Cables and a connector on the right flank of a welding robot's elbow need a cover that fitters can take off.

Datum is a point on the forearm's roll axis: x forward along it, y left, z up. The elbow is a 156 mm barrel round x, starting at x 72, with a 184 mm hub about a crosswise axis 200 mm below the datum. Two bosses with M4 threads face right at y −80, at x 150 and 200, z 0. The connector is at x 134, z 37; it measures 24 × 44, with a plug that reaches back to x 100, and stands out to y −90. A 23 mm loom enters from the rear at y −91, z −25, and leaves downward at x 128, y −84. An 18 mm one leaves rearward at y −85, z 37. All are in place before the cover goes on. The lower arm's round end, 104 mm in radius about the hub's axis, swings past. Expect dust and knocks. 150 a year.

The cover's edge has to follow the barrel, and 150 a year don't pay for a mould. I have it sintered in PA12, which needs no tool and stands knocks.

It is an open shell with a 3 mm wall. Its face lies at y −108, so there are 15 mm between its inside and the connector for cables to turn. Up to 52 mm above and below the barrel's axis the edge is shaped to the barrel, with 1.5 mm of air. If it ended at y −60 above that, it would leave a gap of 13 mm along the top, where dust gets in. So the wall above z 52 runs on to y −38, with its rounded ends cut to the barrel at the same 1.5 mm of air: that leaves under 4 mm to the barrel, and 4 mm to a pad on the barrel's crown. The bottom does end at y −60, and a gap of 20 to 30 mm stays open there beside the loom. Dust gets in by it, and has to be blown out whenever the cover is off. The lower corner stays about 119 mm from the hub's axis, clear of the lower arm's round end.

Three notches let the cables out: 28 and 22 mm at the rear and 30 mm below. Each is open to the edge, so the cover goes on over finished wiring. They also let in some dust. The M4 heads sit in 9 mm wells on 4 mm floors that bear on the bosses. The upper front of the face is bevelled at 20°.

The model, in CadQuery:

```python
"""Side cover."""

import math
import cadquery as cq

ELBOW_OFFSET = 200
CLEAR = {3: 3.4, 4: 4.5, 5: 5.5, 6: 6.6, 8: 9, 10: 11, 12: 13.5, 16: 18}
CAP_HEAD = {3: (5.5, 2.5), 4: (7, 3), 5: (8.5, 4), 6: (10, 5), 8: (13, 6), 10: (16, 8), 12: (18, 10), 16: (24, 14)}  # ISO 4762: head, key
WAYS = {"+X": (1, 0, 0), "-X": (-1, 0, 0), "+Y": (0, 1, 0), "-Y": (0, -1, 0), "+Z": (0, 0, 1), "-Z": (0, 0, -1)}
ORIGIN = (0, 0, 0)


def facing(way, at=ORIGIN):
    """The workplane through `at` that looks along `way`."""
    return cq.Workplane(cq.Plane(origin=at, xDir=(1, 0, 0) if way[1] == "Y" else (0, 1, 0), normal=WAYS[way]))


def rod(way, at, d, start, end):
    return facing(way, at).workplane(offset=start).circle(d / 2).extrude(end - start)


def block(x0, x1, y0, y1, z0, z1):
    return cq.Workplane("XY").box(x1 - x0, y1 - y0, z1 - z0, centered=False).translate((x0, y0, z0))


def tangents(circles):
    """Outward normals of the lines that join circles (u, v, r), taken anticlockwise; a negative r is a hollow."""
    return [math.atan2(v1 - v0, u1 - u0) - math.acos((r0 - r1) / math.hypot(u1 - u0, v1 - v0)) for (u0, v0, r0), (u1, v1, r1) in zip(circles, circles[1:] + circles[:1])]


def outline(circles, inset, y):
    """The closed line of arcs and tangents round these circles, set in by `inset`."""
    normals = tangents(circles)

    def point(circle, angle):
        return (circle[0] + (circle[2] - inset) * math.cos(angle), circle[1] + (circle[2] - inset) * math.sin(angle))

    line = cq.Workplane("XZ", origin=(0, y, 0)).moveTo(*point(circles[0], normals[-1]))
    for k, circle in enumerate(circles):
        before, after = normals[k - 1], normals[k]
        sweep = (after - before) % math.tau if circle[2] > 0 else -((before - after) % math.tau)
        line = line.threePointArc(point(circle, before + sweep / 2), point(circle, after))
        line = line.lineTo(*point(circles[(k + 1) % len(circles)], after))
    return line.close().val()


def tapered(circles, rows, edge):
    """An outline carried through (y, inset) rows; `edge` rounds its outer end."""
    body = cq.Solid.makeLoft([outline(circles, inset, y) for y, inset in rows], True)
    return cq.Workplane(obj=body).faces("<Y").edges().fillet(edge)


COVER_WALL = 3
ELBOW_HUB_D = 184
J3_AT = (0, 0, -ELBOW_OFFSET)
BARREL_D = 156
BARREL_X = (72, 245)
SIDE_COVER = [(196, 48, 24), (112, 48, 24), (80, -56, -22), (68, -90, 10), (92, -102, 10), (200, -62, 20)]
SIDE_COVER_Y = -108
SIDE_COVER_EDGE = (-38, -60)  # how far in its wall runs over the barrel, and under it, where the loom leaves
SIDE_COVER_FACET = (156, -40, 20)  # its face is bevelled ahead of x and over z, at this angle
SIDE_COVER_SCREWS = [(x, -80, 0) for x in (150, 200)]
WRIST_SOCKET_AT = (134, -76, 37)


def cable_cover(circles, y, start, screws, size, host, facet):
    """An open shell from `start` out to y, shaped to the casting that it stands on, with a well for each screw; `facet` gives the room over a bevel."""
    outside = tapered(circles, [(start, 0), (y, 1)], 7)
    room = tapered(circles, [(start + 1, COVER_WALL), (y + COVER_WALL, COVER_WALL + 1)], 4)
    cover = outside.cut(room.cut(facet(COVER_WALL)))
    for part in host:
        cover = cover.cut(part)
    for at in screws:
        cover = cover.union(rod("-Y", at, CAP_HEAD[size][0] + 8, 0, at[1] - y - 1))
        cover = cover.cut(rod("-Y", at, CLEAR[size], 0, 5)).cut(rod("-Y", at, CAP_HEAD[size][0] + 2, 4, 80))
    return cover.cut(facet(0))


def cable_notch(way, at, d, length):
    """A way through a cover's wall, open to its edge, so that the cover goes on over the finished loom."""
    return facing(way, at).center(20, 0).slot2D(40 + d, d).extrude(length)


def side_cover_facet(wall):
    x, z, angle = SIDE_COVER_FACET
    run, y = 90, SIDE_COVER_Y + wall
    slope = math.tan(math.radians(angle))
    return (
        cq.Workplane("XY", origin=(0, 0, z - wall))
        .polyline([(x - 10, y - 10 * slope), (x + run, y - 10), (x + run, y + run * slope)])
        .close()
        .extrude(140)
    )


host = [rod("+X", ORIGIN, BARREL_D + 3, 0, 300), rod("+Y", J3_AT, ELBOW_HUB_D + 6, -120, 0), block(0, BARREL_X[0] + 1, -80, 0, -80, 80),
        block(40, 240, SIDE_COVER_EDGE[1], -20, -130, 0)]  # the last keeps the bottom open

result = (
    cable_cover(SIDE_COVER, SIDE_COVER_Y, SIDE_COVER_EDGE[0], SIDE_COVER_SCREWS, 4, host, side_cover_facet)
    .cut(cable_notch("-X", (106, -91, -25), 28, 36))
    .cut(cable_notch("-X", (104, -85, WRIST_SOCKET_AT[2]), 22, 34))
    .cut(cable_notch("-Z", (128, -84, -70), 30, 40))
)
```
